A robot's push buttons, including its emergency stop, sit on a raised panel above the deck. Two of these parts carry the panel.

- Deck: 16 mm thick, with 6.6 mm holes 270 mm apart, open from below.
- Panel: 5 mm thick, with matching 6.6 mm holes. Its edges lie 45 mm in front of the line through the holes and 38 mm behind it.
- The buttons reach 31 mm below the panel's underside, and their leads need at least 25 mm more above the deck.
- Someone may hit the panel's edge with 200 N, right beside one support.
- The panel must come off without reaching under the deck.
- Two a year, for indoor use.

Buttons and leads need at least 56 mm under the panel. I make the post 64 mm long, which leaves 33 mm below the buttons.

A blow straight down on the front edge puts 200 N × 45 mm = 9 N m on one post. The hard case is a level blow on the edge, up to 69 mm above the deck: 200 N × 69 mm = 13.8 N m at the foot. An 18 mm bar of 6061 sees about 24 MPa from that. The joint at the foot matters more. With an 8.5 mm radius to stand on, the screw has to clamp with about 1.6 kN to stop the post from rocking, and an M6 gives several times as much.

Each end has its own M6 thread, 16 mm deep. One screw comes up through the deck, the other down through the panel, so the panel lifts off from above. Both ends are the same, with a 0.5 mm chamfer, and the post can't be fitted the wrong way up. It is turned half from each end.

The model, in build123d:

```python
"""Panel post."""

import math
from dataclasses import dataclass, replace
from build123d import *

LEAD = 0.5  # lead-in chamfer
PITCH = {3: 0.5, 4: 0.7, 5: 0.8, 6: 1, 8: 1.25, 10: 1.5, 12: 1.75}
DECK_T = 16
PANEL_POST = 64
PANEL_POST_AT = (135, 80)
Z = Vector(0, 0, 1)
HIGH = (Align.CENTER, Align.CENTER, Align.MAX)
CUT = Mode.SUBTRACT


def at(point, way=Z, across=None):
    """A place whose z axis points along way."""
    return Location(Plane(origin=point, x_dir=across, z_dir=way))


def outline(plane, *corners):
    """A polygon of corners (u, v) or (u, v, radius)."""
    points = [c[:2] for c in corners]
    turning = sum(a[0] * b[1] - a[1] * b[0] for a, b in zip(points, points[1:] + points[:1]))
    with BuildSketch(plane) as sketch:
        Polygon(*(points if turning > 0 else points[::-1]), align=None)
        for u, v, *radius in corners:
            if radius and radius[0]:
                fillet(sketch.vertices().sort_by_distance((u, v, 0))[0], radius[0])
    return sketch.sketch


def half_section(*corners):
    """The half section of a round piece, of corners (diameter, z) or (diameter, z, chamfer)."""
    spots, points = [Vector(c[0] / 2, c[1]) for c in corners], []
    for k, corner in enumerate(corners):
        here, neighbours = spots[k], (spots[k - 1], spots[(k + 1) % len(spots)])
        points += [here + (n - here).normalized() * corner[2] for n in neighbours] if len(corner) > 2 else [here]
    return outline(Plane.XZ, *((p.X, p.Y) for p in points))


def drill(places, d, depth):
    with Locations(*places):
        Cylinder(d / 2, depth, align=HIGH, mode=CUT)


def thread(places, d, depth, through=False):
    drill(places, d, depth)
    if not through:
        drill(places, d - PITCH[d], depth + 2 * PITCH[d])


@dataclass
class Screws:
    """A pattern of like screws. The places are the heads' seats; grip is what lies between a seat and the thread."""

    kind: str
    d: int
    length: int
    grip: float
    places: list

    @property
    def name(self):
        return f"{self.kind} screw M{self.d}x{self.length}"

    @property
    def mouths(self):
        return [p * Pos(0, 0, -self.grip) for p in self.places]

    @property
    def depth(self):
        return math.ceil(self.length - self.grip + 2 * PITCH[self.d])

    def moved(self, *frames):
        return replace(self, places=[f * p for f in frames for p in self.places])

    def mirrored(self, plane):
        flip = lambda v: v - plane.z_dir * (2 * v.dot(plane.z_dir))
        return replace(self, places=[at(flip(p.position), flip(Plane(p).z_dir)) for p in self.places])

    def threads(self):
        return [{"male": False, "d": self.d, "pitch": PITCH[self.d], "from": xyz(m), "to": xyz(m * Pos(0, 0, -self.depth))} for m in self.mouths]


def xyz(place):
    return [round(v, 3) for v in (place.position if isinstance(place, Location) else Vector(place))]


PANEL_POST_SCREW = Screws("Cap", 6, 30, DECK_T, [at((*PANEL_POST_AT, 0), -Z)])

with BuildPart() as post:
    revolve(half_section((0, 0), (18, 0, LEAD), (18, PANEL_POST, LEAD), (0, PANEL_POST)), Axis.Z)
    thread([at((0, 0, 0), -Z), at((0, 0, PANEL_POST))], 6, PANEL_POST_SCREW.depth)

result = post.part
```
